A rocker that raises 1,000 kg loads swings on this part, through 69° at each lift. Two upright frame walls hold it in 25 mm bores; each wall is 20 mm thick, and they measure 680 mm over their outer faces. Between them runs the rocker's tube, 636 mm long, with a dry lined bush at each end, 25 mm in bore and 20 mm long. The lift's drive pushes off-centre, so one bush takes up to 7 kN and the other less. It must go in from the side once the rocker is in place, and come out again for repair. Yearly need: 200.

Lined bushes last only on a hard, smooth surface, so the axle is a length of hardened shaft steel, turned only at its ends. One diameter throughout, 24.96 mm, lets it slide through both walls and the rocker from either side.

The load sits close to the wall: the bush's middle is 22 mm from the wall's middle. That gives 7,000 × 22 = 154 N m, and on a section modulus of 1,527 mm³ about 101 MPa. The bush itself sees 7,000/(25 × 20) = 14 MPa.

A circlip at each end keeps it in. The grooves, 23.9 mm in diameter and 1.3 mm wide, begin 2 mm outside the walls, which allows for the scatter of a welded frame. With 6 mm beyond each wall the axle is 692 mm long, and 1 mm chamfers lead it in.

The part in build123d (millimetres):

```python
"""Front axle."""

from build123d import *

def across_x(half):
    """Points on one side of the x axis, and their mirror images."""
    return [*half, *[(x, -y, *r) for x, y, *r in half[::-1]]]


SIDE_Y = 320
THICK = 20
WELD_PLAY = 2  # beside a turned piece that fits between or round two welded walls
SPAR_Y = 296
PIN_D = 25
PIN_FIT = 0.04
PIN_END = 6
GROOVE_D = 23.9
GROOVE_W = 1.3


def outline(points, radius=0):
    """A closed outline through (x, y) or (x, y, corner radius)."""
    with BuildSketch() as shape:
        with BuildLine():
            Polyline(*[p[:2] for p in points], close=True)
        make_face()
        for p in points:
            if r := (p[2] if len(p) > 2 else radius):
                fillet(shape.vertices().sort_by_distance((p[0], p[1], 0))[0], r)
    face = shape.sketch.face()
    return face if face.normal_at().Z > 0 else -face


def section(points):
    """A half section (radius, z), to be revolved about z."""
    return Plane.XZ * outline(points)


SHANK_R = (PIN_D - PIN_FIT) / 2
SUPPORT_Y = (SIDE_Y, SPAR_Y)  # inner faces of the plates that carry the front and the rear axle
AXLE_GRIP = tuple(2 * (y + THICK) for y in SUPPORT_Y)
grip = AXLE_GRIP[0]

groove, tip = grip / 2 + WELD_PLAY, grip / 2 + PIN_END
half = [(SHANK_R, groove), (GROOVE_D / 2, groove), (GROOVE_D / 2, groove + GROOVE_W), (SHANK_R, groove + GROOVE_W), (SHANK_R, tip - 1), (SHANK_R - 1, tip), (0, tip)]
with BuildPart() as bar:
    revolve(section(across_x(half[::-1])), Axis.Z)

result = bar.part
```
